- The shortest key pin of a pin lock: it rests on the key and marks where the plug may turn.
- Datum: the plug's axis; the pin stands below it.
- Plug: 12.95 mm across, in a 13 mm bore, with a 3 mm chamber. A 118° drill point at its top ends 2.1 mm above the axis.
- Key cut: root 1.375 mm below the axis, 1.2 mm wide with rounded corners, 35° slopes. With the key home, the pin's lower end must lie at the plug's surface.
- Below it, a flat-ended driver, 2.9 mm across, pushes up with 0.3 to 1.2 N in a 3 mm housing chamber.
- The key slides past crosswise, and the pin must follow without jamming. It also travels round the bore with the plug.
- 400,000 a year, dry lubricated.

The length follows from the joint: 6.475 − 1.375 = 5.1 mm. Brass rod, turned and parted off on automatic lathes, holds that length and runs well in a brass plug.

At 2.9 mm across, the pin has 0.1 mm of play in its chamber.

The lower end is crowned to R5. A flat end would touch the bore with its rim as the plug turns; the crown is rounder than the 6.5 mm bore radius and clears it. Above the crown, a lead of 0.1 mm over 0.3 mm helps the pin find the housing's chamber when the key presses it down.

The upper end is a blunt R1.2 tip on a 100° cone. The cone's flanks are steeper than the key's 35° slopes, so only the round tip touches them. Being blunt, it keeps the key's sideways push close to the guided part of the pin, which then doesn't cock.

CAD program (CadQuery, mm):

```python
"""Key pin 2, tip up along +z. The origin is the lowest point of its crown, 6.475 mm below the plug's axis with the key home."""

from math import cos, pi, radians, sin, sqrt, tan
import cadquery as cq

CODE = (2, 4, 6, 3, 5)  # neighbours differ by three steps at most
PIN_D, PIN_BASE_L, STEP = 2.9, 3.9, 0.6
TIP_R, TIP_ANGLE, CROWN_R, PIN_LEAD, PIN_LEAD_L = 1.2, 100, 5, 0.1, 0.3
PIN_L = {n: PIN_BASE_L + n * STEP for n in CODE}


def key_pin_section(n):
    """Half section: a crown that clears the bore, a lead that finds the housing's chamber, and a blunt tip that the key doesn't cock."""
    r, length, cone = PIN_D / 2, PIN_L[n], radians(TIP_ANGLE / 2)
    crown = CROWN_R - sqrt(CROWN_R**2 - (r - PIN_LEAD)**2)
    blend, blend_z = TIP_R * cos(cone), length - TIP_R * (1 - sin(cone))
    crown_mid = (r - PIN_LEAD) / 2
    tip_mid = (cone + pi / 2) / 2
    return (
        cq.Workplane("XZ")
        .moveTo(0, 0)
        .threePointArc(
            (crown_mid, CROWN_R - sqrt(CROWN_R**2 - crown_mid**2)),
            (r - PIN_LEAD, crown),
        )
        .lineTo(r, crown + PIN_LEAD_L)
        .lineTo(r, blend_z - (r - blend) / tan(cone))
        .lineTo(blend, blend_z)
        .threePointArc(
            (TIP_R * cos(tip_mid), length - TIP_R * (1 - sin(tip_mid))),
            (0, length),
        )
        .close()
    )


n = 2

result = key_pin_section(n).revolve(360, (0, 0, 0), (0, 1, 0))
```
